Between two rubber covers on a prosthetic thumb, a stretch of the metal housing stays bare, with a pair of motor wires along its flank. We need a firm shell over it, 200 a year. With the datum on the knuckle pivot and x along the thumb, the rear cover ends at x = 1, 18.2 mm wide from z = 2.9 to 20.9, and the front one begins at x = 23, 19 mm wide from z = 2.3 to 21.4. The housing is 12.8 mm wide from z = 4.5 to 19, with 5 mm shoulders. The shell has to slide on from the front, past two round bosses 4.4 mm in diameter at z = 11.7 that measure 14 mm over their ends. The wires lie in a groove of the +y flank at z = 12.75 as far back as x = 18, then come out over the flank and slope down to z = 8 at x = 2.5. Below z = 6.7 the fixed part of the knuckle swings in, up to x = 9.

The shell only has to guard wires and fill the outline, but its inside is awkward: a bore with shoulders, a slot and a wire way. Printing it in PA12 gives all of that without a tool at 200 a year.

The outside runs from 18.2 to 17.8 mm wide between the two covers. The bore follows the housing with 0.1 mm a side, which leaves room for the glue. A PA12 print strays by about 0.2 mm at this size, so a bore that comes out tight is filed until it slides on.

A slot 14.6 x 5 mm runs the whole length, so the fork's bosses pass through as the collar goes on. On the wire side a pocket reaches 8 mm from the middle and from x = 0 to 18, leaving 0.8 to 1.1 mm of wall over the wires. At the pocket's lower edge, z = 5.7, the outside curves in and leaves only 0.55 to 0.6 mm from x = 11 to 18, less than the 0.7 mm or so that a PA12 print wants. Before the shell is made, the pocket's floor must rise to z = 6.8, which leaves 0.8 mm; the wires run higher than that there. The underside is cut away below z = 7 at the rear, with a sloping front edge, to let the knuckle's fixed cheeks in when the thumb closes.

The model, in build123d:

```python
"""Thumb collar."""

import math
from build123d import *

CUT = Mode.SUBTRACT
MODULE = 0.7
TEETH = 25
WORM_PITCH_D = 8
WHEEL_R = MODULE * TEETH / 2
CENTRES = WHEEL_R + WORM_PITCH_D / 2
HALF = 6.4
TOP = 19
BELLY = 4.5
HEEL = 6.7
SHOULDER_R = 5
ROD_L = 14
FORK_BOSS_D = 4.4
JOINT_Z = 11.7
BELLY_EDGE = 0.8
STRETCH = 0.15
CROWN = 22.5
GRIP_FROM = 18
PALM_OPEN = 11
FULL = (2.6, 4.5)
THUMB_CAP, THUMB_COLLAR = 1, 23
THUMB_SLEEVE = [(THUMB_CAP, 9.1, 2.9, 20.7, FULL), (THUMB_COLLAR, 8.9, 2.9, 20.5, FULL)]


def polar(r, degrees):
    return r * math.cos(math.radians(degrees)), r * math.sin(math.radians(degrees))


def block(x0, x1, y0, y1, z0, z1, mode=Mode.ADD):
    """A box between those faces, in the part that is being built."""
    with Locations(((x0 + x1) / 2, (y0 + y1) / 2, (z0 + z1) / 2)):
        Box(abs(x1 - x0), abs(y1 - y0), abs(z1 - z0), mode=mode)


def outline(*corners):
    """A face through corners (u, v) or (u, v, radius)."""
    face = Face(Wire.make_polygon([c[:2] for c in corners]))
    for u, v, r in (c for c in corners if len(c) > 2):
        face = face.fillet_2d(r, [face.vertices().sort_by_distance((u, v, 0))[0]])
    return face


def oblong(u0, u1, v0, v1, r):
    return outline((u0, v0, r), (u1, v0, r), (u1, v1, r), (u0, v1, r))


def prism(face, axis, a, b, mode=Mode.ADD, at=Location()):
    """Extrudes a sketch from a to b along x (sketch in y, z), y (in x, z) or z (in x, y)."""
    plane, way = {"x": (Plane.YZ, (1, 0, 0)), "y": (Plane.XZ, (0, 1, 0)), "z": (Plane.XY, (0, 0, 1))}[axis]
    for f in face.faces():
        add(at * Solid.extrude(Pos(Vector(way) * a) * (plane * f), Vector(way) * (b - a)), mode=mode)


def section(x, y0, y1, z0, z1, above, below, hump=0, ball=0):
    """A full oval across x; hump swells its top, and ball its lower +y side."""
    a, b, points = (y1 - y0) / 2, (z1 - z0) / 2, []
    for turn in range(0, 360, 10):
        c, s = polar(1, turn)
        n = above if s > 0 else below
        r = (abs(c) ** n + abs(s) ** n) ** (-1 / n)
        swell = hump * math.exp(-abs((turn - 90) / 34) ** 3) + ball * math.exp(-(((turn - 304) / 27) ** 2))
        points.append(Vector(x, y0 + a + (a * r + swell) * c, z0 + b + (b * r + swell) * s))
    up, down = (points[1] - points[-1]) / 2, (points[19] - points[17]) / 2
    return Wire([
        Edge.make_spline(p, t, parameters=list(range(19)), scale=False)
        for p, t in ((points[:19], [up, down]), (points[18:] + points[:1], [down, up]))
    ])


def even(rows, count):
    """Rows at even steps, on curves through the given ones that never overshoot them."""
    flat = [(*r[:5], *(r[5] if isinstance(r[5], tuple) else (r[5], r[5])), *r[6:]) for r in rows]
    steps = [math.hypot(b[0] - a[0], max(abs(v - u) for u, v in zip(a[1:5], b[1:5]))) for a, b in zip(flat, flat[1:])]
    rates = [[(v - u) / h for u, v in zip(a, b)] for a, b, h in zip(flat, flat[1:], steps)]
    slopes = [rates[0], *([2 * p * q / (p + q) if p * q > 0 else 0 for p, q in zip(a, b)] for a, b in zip(rates, rates[1:])), rates[-1]]
    for i in range(count):
        s, k = i * sum(steps) / (count - 1), 0
        while k < len(steps) - 1 and s > steps[k]:
            s, k = s - steps[k], k + 1
        t, h = s / steps[k], steps[k]
        yield [
            (1 + 2 * t) * (1 - t) ** 2 * a + t * (1 - t) ** 2 * h * p + t * t * (3 - 2 * t) * b + t * t * (t - 1) * h * q
            for a, b, p, q in zip(flat[k], flat[k + 1], slopes[k], slopes[k + 1])
        ]


def centred(rows, wall=0):
    return [(x, wall - half, half - wall, z0 + wall, z1 - wall, n) for x, half, z0, z1, n in rows]


def body(rows, count=16, curled=False):
    """A smooth solid through the rows. Curled, what lies behind x = 0 runs round the y axis, x being the arc at the crown."""
    return Solid.make_loft([
        Rot(0, math.degrees(x / CROWN), 0) * section(0, *rest) if curled and x < 0 else section(x, *rest) for x, *rest in even(rows, count)
    ])


def flat_oval(size, z=0, r=None):
    return oblong(-size[0] / 2, size[0] / 2, z - size[1] / 2, z + size[1] / 2, r or 0.45 * size[1])


def housing_section(more=-STRETCH):
    """The bore of a cover that sits on the housing."""
    half, top, belly, r = HALF + more, TOP + more, BELLY - more, SHOULDER_R + more
    return outline(
        (BELLY_EDGE - half, belly), (half - BELLY_EDGE, belly), (half, belly + BELLY_EDGE), (half, top, r), (-half, top, r),
        (-half, belly + BELLY_EDGE),
    )


with BuildPart() as piece:
    add(body(centred(THUMB_SLEEVE), 3))
    prism(housing_section(0.1), "x", 0, THUMB_COLLAR + 1, CUT)
    prism(outline((0, 0), (PALM_OPEN + 3, 0), (PALM_OPEN - 1, HEEL + 0.3), (0, HEEL + 0.3)), "y", -12, 12, CUT)
    prism(flat_oval((ROD_L + 0.6, FORK_BOSS_D + 0.6), JOINT_Z, 0.3), "x", 0, THUMB_COLLAR + 1, CUT)  # passes the fork's bosses
    block(0, GRIP_FROM, 0, HALF + 1.6, HEEL - 1, CENTRES + 1.6, CUT)  # way of the motor's wires

result = piece.part
```
